Closes the motor end of a linear axis and holds the screw's fixed bearing. Datum: profile end face and screw axis.
- Profile: 60 wide, from 40 below to 20 above the axis. M4 screw ports at ±24, 12.5 above and 26 below. Two 3 mm dowels at ±23, 36 below, stand out 4 mm.
- Motor face 19 mm outward, with four M4 threads on a 48 mm circle at top, bottom and sides.
- Bearing: 22 mm outside, 11 wide, front 15.5 mm behind the motor face. A ring with M36 x 1.5 thread and 42 mm collar clamps it and must stop on it.
- Cover strip clamp: bowed block 40 wide, reaching 7 mm outward; M2 screws at ±10.8, 2 mm inside the profile's 26.2 mm slot, on a level 20 above the axis.
- A 24 mm rubber buffer with 18 mm bore stops 10.5 mm inside the profile, with 300 N.
- Guide blocks, their tops 15.5 below the axis, come within 7 mm of the profile's end.
- Indoors; 5,000 a year.

At 5,000 a year a die pays, so I cast the cap in A380 and machine only its seats, bores and threads. Pockets 14 to 16 mm deep, cored from the inner face, leave outer walls of 3 mm and keep the 19 mm body from becoming one thick lump.

The rim is milled to seat on the profile. One dowel gets a round hole and the other a slot 0.6 mm longer than wide, so the scatter in their distance does no harm. The bearing seat is bored from these holes, which puts it in line with the profile.

The M36 thread ends 10 mm deep in an undercut 6 mm long. The tap runs out there, and the ring can travel on until it meets the bearing. Behind the bearing a shoulder with an 18.5 mm opening takes the thrust.

The bearing boss runs on 10.5 mm into the profile and serves as the end stop; its end, about 28 mm across with an opening of 18.7, backs nearly the whole buffer. Two ears in the slot carry the M2 threads.

CAD program (FreeCAD, mm):

```python
"""Drive cap."""

from math import cos, pi, radians, sin, tan

import FreeCAD as App
import Part
from FreeCAD import Vector

AXIS_HEIGHT = 40
LEAD_IN = 0.3
DRAFT = 1.5
CORE_DRAFT = 2
CAST_STOCK = 0.3
ROOT_R = 0.7
DRILL_POINT = 118
TAP_DRILL = {2: 1.6, 3: 2.5, 4: 3.3, 5: 4.2, 36: 34.5}
CLEARANCE = {2: 2.4, 3: 3.4, 4: 4.5}
PROFILE_W = 60
BOTTOM = -AXIS_HEIGHT
TOP = BOTTOM + PROFILE_W
SLOT_W = 26.2
PIN_D = 3
PIN_X = 23
PIN_Z = -36
PIN_PLAY = 0.02
PIN_SLOT = 0.6
PIN_REACH = 4.5
REAM_STOCK, REAM_RUN_OUT = 0.2, 0.6
CAP_W, CAP_H, CAP_R, CAP_DRAFT, CAP_EDGE = 59, 69, 1.8, 1.2, 0.3
CAP_Z = BOTTOM + 0.5 + CAP_H / 2
DRIVE_CAP_T = 19
CAP_SCREW_X, CAP_SCREW_ROWS = 24, (12.5, -26)
CAP_SCREWS = [(side * CAP_SCREW_X, z) for z in CAP_SCREW_ROWS for side in (-1, 1)]
CAP_SEAT_D, CAP_SEAT_DEPTH = 8.5, 3.3
CAP_WALL = 3
POCKET_R = 1.4
DRIVE_POCKET_DEPTH = 14
POCKET_X, POCKET_FOOT = CAP_W / 2 - CAP_WALL, CAP_Z - CAP_H / 2 + CAP_WALL
FIELD_W, FIELD_FOOT, FIELD_R, FIELD_DEPTH = 40, -26.5, 2, 0.3  # left as cast, below the milled rim that seats on the profile
DRIVE_POCKETS = [
    [(1.2, POCKET_FOOT), (18, POCKET_FOOT), (21, -33), (POCKET_X, -33), (POCKET_X, -29.7), (21, -29.7), (18, -31), (1.2, -31)],
    [(5.5, -28.5), (19, -28.5), (19, -23), (13.5, -17), (5.5, -21)],
    [(21, -21), (POCKET_X, -21), (POCKET_X, -5), (21, -5), (15.7, -15)],
    [(4.5, 21.5), (12.3, 21.5), (12.3, 26.5), (4.5, 26.5)],
]
CORNER_POCKET = [(14.3, 17.2), (19.9, 14), (19.9, 26.5), (14.3, 26.5)]  # deeper, behind the drive cap's strip clamp
DRIVE_PINS = [(0, -22.5, 5, 7), (22.5, -0.5, 5, 7), (22, 6.3, 5, DRIVE_POCKET_DEPTH)]  # core pins: x, z, diameter, depth
MOTOR_PCD = 48
MOTOR_THREAD, MOTOR_DRILL = 7, 9
DRIVE_BOSS_L = 10.5
DRIVE_BOSS_D = 29
PILOT_DEPTH, RING_BORE_DEPTH, SHOULDER_D = 3, 16, 18.5
RING_THREAD_DEPTH, UNDERCUT_D = 10, 36.3  # the tap's lead and the ring's last turns run out into a DIN 76-C undercut
EAR_W, EAR_T, EAR_L, CAP_PLAY = 4.8, 4.8, 5, 0.3  # two ears enter the profile's slot and take the clamp screws
EAR_X = SLOT_W / 2 - CAP_PLAY - EAR_W / 2
CLAMP_W = 40
CLAMP_NOSE = 7
CLAMP_R = (CLAMP_W**2 / 4 + CLAMP_NOSE**2) / (2 * CLAMP_NOSE)
CLAMP_SCREW_X = 10.8
CLAMP_SCREW_Y = 2
CLAMP_SCREWS = [(side * CLAMP_SCREW_X, CLAMP_SCREW_Y) for side in (-1, 1)]
RING_D = 42
RING_THREAD = 36
FIXED_BEARING = (8, 22, 11)
FIXED_Y = 15.5
SHOULDER_Y = FIXED_Y + FIXED_BEARING[2]
INWARD = Vector(0, -1, 0)  # from the seat into the cap
OUTWARD = Vector(0, 1, 0)  # from the motor's side into the cap


def slope(length, degrees):
    return length * tan(radians(degrees))


def outline(corners, y, inset=0.0):
    """A counter-clockwise polygon through (x, z, corner radius), with its sides moved in by inset."""
    points = [Vector(x, y, z) for x, z, r in corners]
    count = len(points)
    arcs = []
    for i, p in enumerate(points):
        a = (p - points[i - 1]).normalize()
        b = (points[(i + 1) % count] - p).normalize()
        r = corners[i][2] if a.x * b.z - a.z * b.x > 0 else -corners[i][2]
        left_a, left_b = Vector(-a.z, 0, a.x), Vector(-b.z, 0, b.x)
        middle = left_a + left_b
        centre = p + middle * (r / (1 + a.dot(b)))
        middle.normalize()
        arcs.append([centre + n * (inset - r) for n in (left_a, middle, left_b)])
    edges = []
    for i, arc in enumerate(arcs):
        edges.append(Part.Arc(*arc).toShape())
        edges.append(Part.LineSegment(arc[2], arcs[(i + 1) % count][0]).toShape())
    return Part.Wire(edges)


def oblong(centre, width, height, radius):
    u, v = centre
    return [(u + i * width / 2, v + k * height / 2, radius) for i, k in ((-1, -1), (1, -1), (1, 1), (-1, 1))]


def drafted(corners, start, end, degrees):
    """A prism from y = start to end that narrows by degrees of draft, or widens if these are negative."""
    inset = slope(abs(end - start), degrees)
    return Part.makeLoft([outline(corners, start), outline(corners, end, inset)], True, True)


def drilled(steps, at, direction, mouth, point=True):
    """A hole from a point through steps of (diameter, depth), with a countersunk mouth and the drill's point."""
    r = steps[0][0] / 2
    pieces, top = [Part.makeCone(r + mouth, r, mouth, at, direction)], mouth
    for d, depth in steps:
        pieces.append(Part.makeCylinder(d / 2, depth - top, at + direction * top, direction))
        top = depth
    if point:
        r = steps[-1][0] / 2
        pieces.append(Part.makeCone(r, 0, slope(r, 90 - DRILL_POINT / 2), at + direction * top, direction))
    return pieces[0].multiFuse(pieces[1:])


def tapped(size, thread, drill, at, direction):
    return drilled([(size, thread), (TAP_DRILL[size], drill)], at, direction, mouth=0.2)


def reamed(d, depth, at, direction):
    """A blind hole for a dowel, reamed to depth. The smaller drilled hole runs on below."""
    return drilled([(d, depth), (round(d - REAM_STOCK, 1), depth + REAM_RUN_OUT)], at, direction, mouth=LEAD_IN)


def cap_pockets(pockets, depth):
    """Cored pockets in a cap's inner face, from those of its right half."""
    cores = []
    for corners in pockets:
        core = drafted([(x, z, POCKET_R) for x, z in corners], CAST_STOCK, -depth, CORE_DRAFT)
        core = core.makeFillet(ROOT_R, [e for e in core.Edges if e.CenterOfMass.y < -depth + 0.01])
        cores += [core, core.mirror(Vector(0, 0, 0), Vector(1, 0, 0))]
    return cores


def clamp_recess():
    circle = Part.makeCircle(CLAMP_R + CAP_PLAY, Vector(0, CLAMP_R - CLAMP_NOSE + FIELD_DEPTH, 0))
    floor = Part.Face(Part.Wire([circle]))
    floor.Placement = App.Placement(Vector(0, -FIELD_DEPTH, TOP), App.Rotation(Vector(1, 0, 0), -CORE_DRAFT))
    return floor.extrude(Vector(0, 0, CAP_H / 4))


def ear_threads():
    return [drilled([(2, EAR_T)], Vector(x, y, TOP), Vector(0, 0, -1), mouth=0.1) for x, y in CLAMP_SCREWS]


def cap_field():
    corners = oblong((0, FIELD_FOOT + CAP_H / 2), FIELD_W, CAP_H, FIELD_R)
    return drafted(corners, -FIELD_DEPTH, CAST_STOCK, -CORE_DRAFT)


def slot_wire(x, y, z, length, width):
    """A slot along x, with its length from centre to centre."""
    h, r = length / 2, width / 2
    a, b = Vector(x + h, y, z - r), Vector(x + h, y, z + r)
    c, d = Vector(x - h, y, z + r), Vector(x - h, y, z - r)
    return Part.Wire([
        Part.Arc(a, Vector(x + h + r, y, z), b).toShape(),
        Part.LineSegment(b, c).toShape(),
        Part.Arc(c, Vector(x - h - r, y, z), d).toShape(),
        Part.LineSegment(d, a).toShape(),
    ])


def cap_seat_cuts():
    """What is machined off a cap to seat it: the hole and the slot for the dowels."""
    width = PIN_D + PIN_PLAY
    slot = Part.Face(slot_wire(-PIN_X, 0, PIN_Z, PIN_SLOT, width)).extrude(INWARD * PIN_REACH)
    lead_in = Part.makeLoft([
        slot_wire(-PIN_X, -LEAD_IN, PIN_Z, PIN_SLOT, width),
        slot_wire(-PIN_X, 0, PIN_Z, PIN_SLOT, width + 2 * LEAD_IN),
    ], True, True)
    return [slot, lead_in, reamed(width, PIN_REACH, Vector(PIN_X, 0, PIN_Z), INWARD)]


def drive_cap_casting():
    """The casting with its rim and its outer face milled. The rim that seats on the profile is at y = 0, the body lies toward -y."""
    milled = slope(CAST_STOCK, CAP_DRAFT)
    corners = oblong((0, CAP_Z), CAP_W - 2 * milled, CAP_H - 2 * milled, CAP_R - milled)
    cap = drafted(corners, 0, -DRIVE_CAP_T, CAP_DRAFT)
    cap = cap.makeChamfer(CAP_EDGE, [e for e in cap.Edges if e.CenterOfMass.y < -DRIVE_CAP_T + 0.01])
    cap = cap.cut(cap_field())
    cap = cap.cut(cap_pockets(DRIVE_POCKETS, DRIVE_POCKET_DEPTH))
    cap = cap.cut(cap_pockets([CORNER_POCKET], DRIVE_CAP_T + CAST_STOCK - CAP_WALL))
    pins = []
    for x, z, d, depth in DRIVE_PINS:
        reach = depth + CAST_STOCK
        for pin_x in {-x, x}:
            pins.append(Part.makeCone(d / 2, d / 2 - slope(reach, CORE_DRAFT), reach, Vector(pin_x, CAST_STOCK, z), INWARD))
    cap = cap.cut(pins)
    # bowed recess for the strip clamp, and the ears that it is screwed to
    cap = cap.cut(clamp_recess())
    above = Part.makeBox(CAP_W, CAP_H, CAP_H, Vector(-CAP_W / 2, -CAP_H / 2, TOP))
    ears = []
    for side in (-1, 1):
        ear = drafted(oblong((side * EAR_X, TOP), EAR_W, 2 * EAR_T, ROOT_R), -FIELD_DEPTH, EAR_L, CORE_DRAFT)
        ears.append(ear.cut(above))
    # bearing boss, which is also the end stop
    boss_l = DRIVE_BOSS_L + FIELD_DEPTH
    boss = Part.makeCone(DRIVE_BOSS_D / 2, DRIVE_BOSS_D / 2 - slope(boss_l, DRAFT), boss_l, Vector(0, -FIELD_DEPTH, 0), OUTWARD)
    cap = cap.multiFuse(ears + [boss]).removeSplitter()
    # cored hole through the bearing's shoulder
    shoulder = SHOULDER_Y - DRIVE_CAP_T - CAST_STOCK
    length = DRIVE_BOSS_L - shoulder
    return cap.cut(Part.makeCone(SHOULDER_D / 2, SHOULDER_D / 2 + slope(length, CORE_DRAFT), length, Vector(0, shoulder, 0), OUTWARD))


cap = drive_cap_casting()
cap = cap.cut(cap_seat_cuts())
bores = [(RING_D, PILOT_DEPTH), (RING_THREAD, RING_THREAD_DEPTH), (UNDERCUT_D, RING_BORE_DEPTH)]
cap = cap.cut(drilled(bores, Vector(0, -DRIVE_CAP_T, 0), OUTWARD, mouth=0.1, point=False))
bearing = [(FIXED_BEARING[1], SHOULDER_Y - RING_BORE_DEPTH)]
cap = cap.cut(drilled(bearing, Vector(0, RING_BORE_DEPTH - DRIVE_CAP_T, 0), OUTWARD, mouth=LEAD_IN, point=False))
# motor kit threads
holes = []
for i in range(4):
    at = Vector(MOTOR_PCD / 2 * cos(i * pi / 2), -DRIVE_CAP_T, MOTOR_PCD / 2 * sin(i * pi / 2))
    holes.append(tapped(4, MOTOR_THREAD, MOTOR_DRILL, at, OUTWARD))
for x, z in CAP_SCREWS:
    at = Vector(x, -DRIVE_CAP_T, z)
    holes.append(Part.makeCylinder(CLEARANCE[4] / 2, DRIVE_CAP_T, at, OUTWARD))
    holes.append(Part.makeCylinder(CAP_SEAT_D / 2, CAP_SEAT_DEPTH, at, OUTWARD))
cap = cap.cut(holes)
cap = cap.cut(ear_threads())

result = cap.removeSplitter()
Part.show(result)
```
